We need the front half of a plush cat's head, 50,000 a year. Datum: the head's middle, x right, y up, z toward the face.

It is sewn to the back half in the plane z = 0. Inside is foam round a hard core, whose flat face is at z = 34. Two clear eyes 16.5 mm across stand at (±16.3, -5). Each has a trim ring, 22 × 20.2 mm and centred 1.4 mm further out, which covers the cut edge; a collar under the ring reaches 9.35 mm from the eye's centre on the outer side.

Ears with a foot of 27 × 13.5 mm are sewn on with its middle at about (±36, 16, 5), leaning 53° from upright; its rear edge lies 1.5 mm behind the seam, on the back half. Webbing loops leave through the seam at crown and chin. An ear may be pulled with 90 N. The finished head may be 115 mm wide, 90 high and 90 deep.

The panel has to look like deep fur yet lie flat wherever something hard meets it. It is polyester plush, cut flat with darts and formed over a last: a 0.35 mm knitted backing with tufts 1.3 to 2.2 mm high.

Under the pile the face is 95.5 mm wide, 74 high and 38 deep, with cheeks fuller than the brow. That puts it 4 mm in front of the core's face, which leaves room for foam between the eyes.

Round each eye the cloth is shorn and drawn down to z = 34 over 27 × 24.2 mm, so that it can be glued there. The pile returns over the next 4 mm. The openings are 16.9 mm across and widen to a 9.5 mm radius on the outer side for the collar. The trim ring then covers the cut edge by 1.1 mm at the nose and 2.9 mm outside.

More flats take the ears' feet and run on across the seam into the back half, and the seam is drawn in at crown and chin where the loops are sewn.

The program builds the panel as it is once sewn, edge to edge with the back half. Cloth cut to that outline alone couldn't be sewn to size, so the flat pattern adds darts and a seam allowance.

A flat blank that reaches the seam all round has an edge of about 430 mm, but the seam is only about 270 mm long. Eight darts, each 20 mm wide at the edge and 33 mm long, take up the 160 mm between them; the knit gives enough for the rest when it is formed. They are spaced evenly, with crown and chin each midway between two, which keeps them clear of the loops and the eyes' flats. Once sewn, each is trimmed to 5 mm inside.

Outside the seam line the pattern has another 5 mm, shorn of its pile. This is turned inward and laid flat against the panel's inside: standing on edge it would strike the core, which at the crown is only 3.3 mm from the cloth.

CAD program (CadQuery, mm):

```python
"""Face fur, as sewn. The flat pattern adds eight darts, 20 wide and 33 long, and a 5 mm seam allowance, turned inward."""

import math
import cadquery as cq

CLOTH = 0.35  # knitted backing; the mass of the pile on it is left out
PILE = 1.9  # a tuft is 0.7 to 1.15 times as high
TUFT_W, TUFT_STEP = 3.5, 5  # across the nap; from row to row
SEAT_BLEND = 4
HEAD_W, HEAD_H, HEAD_EGG = 95.5, 74, 0.08  # the cheeks are fuller than the brow
FACE_D, FACE_FULL, NOSE_Y = 38, 3.2, -5  # depth in front of the seam
CROWN_SEAT, CHIN_SEAT = 25.3, 34.3  # the loops draw the cloth in
EAR_LEAN, EAR_SEAT, EAR_OUT, EAR_Z = 53, 38.5, 9, 10  # from upright; from the head's middle; outboard; before the seam
EAR_W, EAR_BACK = 27, 11.5
EYE_X, EYE_Y = 16.3, -5
RIM_W = 22
RIM_H = 20.2
RIM_OUT = 1.4
RIM_BORE, COLLAR_D, COLLAR_ARC = 16.8, 18.7, 110  # the collar is an arc under the trim ring's wide outer side
EYE_SEAT_W, EYE_SEAT_H = RIM_W + 5, RIM_H + 4  # the cloth is glued to the shell over this
CORE_FRONT = 34
EYE_SEATS = [(side * (EYE_X + RIM_OUT / 2), EYE_Y) for side in (-1, 1)]


def ear_place(side):
    """The ear's root on the head: Z along the ear, Y toward the back."""
    return (
        cq.Location((0, 0, 0), (0, 0, 1), -side * EAR_LEAN)
        * cq.Location((side * EAR_OUT, EAR_SEAT + CLOTH, EAR_Z))
        * cq.Location((0, 0, 0), (1, 0, 0), -90)
    )


HEAD_SEATS = [
    *((cq.Plane((x, y, CORE_FRONT), (1, 0, 0), (0, 0, 1)), EYE_SEAT_W, EYE_SEAT_H, SEAT_BLEND, 15) for x, y in EYE_SEATS),
    *((cq.Plane(ear_place(side) * cq.Location((0, 3, -CLOTH))), EAR_W + 4, EAR_BACK + 8, 5, 15) for side in (-1, 1)),
    (cq.Plane((0, CROWN_SEAT, 0), (1, 0, 0), (0, 1, 0)), 13, 6, 7, 15),
    (cq.Plane((0, -CHIN_SEAT, 0), (1, 0, 0), (0, -1, 0)), 14, 14, 3, 15),
]


def head_form(u, v):
    """The face under the plush: u runs from its middle to the seam, v round from the chin."""
    out, deep, turn = math.sin(u * math.pi / 2), math.cos(u * math.pi / 2), 2 * math.pi * v
    size = (abs(out) ** FACE_FULL + abs(deep) ** FACE_FULL) ** (-1 / FACE_FULL)
    x, y = size * out * math.sin(turn), -size * out * math.cos(turn)
    return cq.Vector(HEAD_W / 2 * x * (1 - HEAD_EGG * y), HEAD_H / 2 * y + NOSE_Y * (1 - size * out), FACE_D * size * deep)


def seated(point):
    """A point of the cloth as the seats draw it, and the share of the pile that is left there."""
    pile = 1
    for plane, long, wide, blend, reach in HEAD_SEATS:
        off = point - plane.origin
        high = off.dot(plane.zDir)
        if high > -reach:
            away = math.hypot(max(abs(off.dot(plane.xDir)) - (long - wide) / 2, 0), off.dot(plane.yDir)) - wide / 2
            t = min(max(away / blend, 0), 1)
            free = t * t * (3 - 2 * t)
            point, pile = point - plane.zDir * (high * (1 - free)), min(pile, free)
    return point, pile


def twister(seed):
    """The 32-bit words of the Mersenne Twister MT19937."""
    mask, state = 0xFFFFFFFF, [19650218]
    for i in range(1, 624):
        state.append((1812433253 * (state[-1] ^ (state[-1] >> 30)) + i) & mask)
    for i in (*range(1, 624), 1):
        state[i] = ((state[i] ^ ((state[i - 1] ^ (state[i - 1] >> 30)) * 1664525)) + seed) & mask
        if i == 623:
            state[0] = state[623]
    for i in (*range(2, 624), 1):
        state[i] = ((state[i] ^ ((state[i - 1] ^ (state[i - 1] >> 30)) * 1566083941)) - i) & mask
        if i == 623:
            state[0] = state[623]
    state[0] = 0x80000000
    while True:
        for i in range(624):
            word = (state[i] & 0x80000000) | (state[(i + 1) % 624] & 0x7FFFFFFF)
            state[i] = state[(i + 397) % 624] ^ (word >> 1) ^ (0x9908B0DF if word & 1 else 0)
            word = state[i]
            word ^= word >> 11
            word ^= (word << 7) & 0x9D2C5680
            word ^= (word << 15) & 0xEFC60000
            yield word ^ (word >> 18)


def tufts():
    """Staggered rows of four-sided tufts that lean with the nap. Each facet is three corners, each corner (inside, outside)."""
    lot = twister(7)

    def uniform(low, high):
        share = ((next(lot) >> 5) * 2**26 + (next(lot) >> 6)) / 2**53
        return low + (high - low) * share

    def length(line):
        return sum((line((k + 1) / 24) - line(k / 24)).Length for k in range(24))

    def root(u, v, du, dv):
        (point, pile), near = seated(head_form(u, v)), min(max(u, du), 1 - du)
        a, b, c, d = (seated(head_form(*uv))[0] for uv in ((near - du, v), (near + du, v), (near, v - dv), (near, v + dv)))
        out = (b - a).cross(d - c)
        if abs(point.z) < 1e-6:  # the seam stays in its plane
            point, out = cq.Vector(point.x, point.y, 0), cq.Vector(out.x, out.y, 0)
        return point, point + out.normalized() * math.copysign(CLOTH * (1 + 0.35 * pile), out.dot(point))

    count, rows = round(length(lambda u: head_form(u, 0.4)) / TUFT_STEP), []
    for r in range(count + 1):
        u, inside = r / count, 0 < r < count
        n = round(length(lambda v: head_form(u, v)) / TUFT_W)
        spots = [0, *((k + 1 - r % 2 / 2) / n for k in range(n - 1 + r % 2)), 1] if n else [0]
        row = [(v, root(u + inside * (0 < v < 1) * uniform(-0.2, 0.2) / count, v, 0.6 / count, 0.8 / max(n, 8))) for v in spots]
        if n:
            row[-1] = (1, row[0][1])
        rows.append(row)
    facets = []
    for r, row in enumerate(rows):
        for (v0, left), (v1, right) in zip(row, row[1:]):
            v = (v0 + v1) / 2
            behind, ahead = (
                [min(rows[k], key=lambda spot: abs(spot[0] - v - (k - r) * 1e-6))[1]] if 0 <= k <= count else []
                for k in (r - 1, r + 1)
            )
            lean, toward = (uniform(0.25, 0.45), ahead[0]) if ahead else (0.25, behind[0])
            high = PILE * uniform(0.7, 1.15) * seated(head_form((r + (lean if ahead else -lean)) / count, v))[1]
            inner, outer = ((left[k] + right[k]) * ((1 - lean) / 2) + toward[k] * lean for k in (0, 1))
            out, foot = (outer - inner).normalized(), [left, *behind, right, *ahead]
            facets += [(a, b, (inner + out * high, outer + out * high)) for a, b in zip(foot, foot[1:] + foot[:1])]
    return facets


def cloth_side(plush, side):
    """The faces of the panel's inside (0) or outside (1), and its edge at the seam."""
    facets = [[corner[side] for corner in facet] for facet in plush]
    seam = [ends[0] for facet in facets if len(ends := [p for p in facet if abs(p.z) < 1e-6]) == 2]
    faces = [cq.Face.makeFromWires(cq.Wire.makePolygon(facet, close=True)) for facet in facets]
    return faces, cq.Wire.makePolygon(seam, close=True)


def panel():
    plush = tufts()
    (inner, inner_seam), (outer, outer_seam) = cloth_side(plush, 0), cloth_side(plush, 1)
    edge = cq.Face.makeFromWires(outer_seam, [inner_seam])
    return cq.Solid.makeSolid(cq.Shell.makeShell([*inner, *outer, edge]))


def eye_openings(play=0.15):
    """Room for both domes, and for the rims' collars on their outer sides."""
    half = math.radians(COLLAR_ARC / 2)
    bore, collar = RIM_BORE / 2 + play - 0.1, COLLAR_D / 2 + play

    def corner(radius, side):
        turn = half + math.asin(play / radius)
        return radius * math.cos(turn), side * radius * math.sin(turn)

    return (
        cq.Workplane("XY", origin=(EYE_X, EYE_Y, 0))
        .moveTo(*corner(bore, -1))
        .lineTo(*corner(collar, -1))
        .threePointArc((collar, 0), corner(collar, 1))
        .lineTo(*corner(bore, 1))
        .threePointArc((-bore, 0), corner(bore, -1))
        .close()
        .extrude(HEAD_W)
        .mirror("YZ", (0, 0, 0), union=True)
    )


fur = cq.Workplane(obj=panel()).cut(eye_openings(), clean=False)

result = fur
```
